A lifted carriage in a wafer robot carries two belt pulleys, each turning on a hub in two thin ball bearings. We need the ring that keeps the outer rings of one such pair apart, and through which the whole hub is held in its bore.

Measured down from the carriage's top face:

- The bore is 42 mm, with a ledge at 19 mm that stops the hub downward.
- The bearings, 30 x 42 x 7 mm, lie at 0 to 7 and 12 to 19 mm. They are radial bearings with C3 running clearance, which must stay as it is. Their inner rings measure 33.8 mm outside.
- A second ring, 33.5 mm outside, turns with the hub between the inner rings.
- An M3 set screw comes in from the side at 9.5 mm. It is all that stops the hub upward.

Drag of the sliding spline pulls the hub up with about 1.44 N m / 0.0054 m x 0.01 = 3 N. Yearly need: 800.

Upward drag passes from the lower bearing's outer ring into this spacer, and from there into the set screw. A plain ring does that job: 38 mm bore, 41.8 mm outside, 5 mm long.

The outside leaves 0.1 mm all round in the carriage's bore, so the ring slides in with the assembled hub. The 38 mm bore keeps it on the outer rings alone and leaves 2.25 mm to the turning spacer inside it.

Length is what matters. If this spacer were the longer one, pressing the inner rings home would load the bearings along their axis and take up their clearance. Both are therefore ground to length together.

I turn it from 304 stainless tube. The wall is 1.9 mm, and steel dents less than aluminium under the screw's point. The screw meets the plain outside at mid length, with 1 mm of ring on either side of its 3 mm width. For 3 N its friction is enough, so I cut no groove.

The screw must only be tightened lightly, as it can crush the ring. At 100 N the ring bends with 0.318 x 100 N x 19.95 mm / 3.0 mm³ = 211 MPa, about the yield point of 304, and an M3 screw at its usual torque pushes with some 1000 N. Tighten it to 0.03 N m and secure it with threadlocker. That gives about 0.03 N m / (0.2 x 0.003 m) = 50 N, and friction at the screw's point alone then holds 0.15 x 50 N = 7.5 N.

CAD program (FreeCAD, mm):

```python
"""Outer quill spacer."""

import FreeCAD as App
import Part
from FreeCAD import Vector

BEARINGS = {"607": (7, 19, 6), "608": (8, 22, 7), "7000": (10, 26, 8), "71801": (12, 21, 5), "6806": (30, 42, 7), "6808": (40, 52, 7), "71813": (65, 85, 10),
            "9008": (90, 106, 8)}
QUILL_SPACER_L = 5
QUILL_LIP_D = 38
QUILL_SPACER_D = BEARINGS["6806"][1] - 0.2

bore_d = QUILL_LIP_D
outer_d = QUILL_SPACER_D
length = QUILL_SPACER_L

piece = Part.makeCylinder(outer_d / 2, length).cut(Part.makeCylinder(bore_d / 2, length))

result = piece
Part.show(result)
```
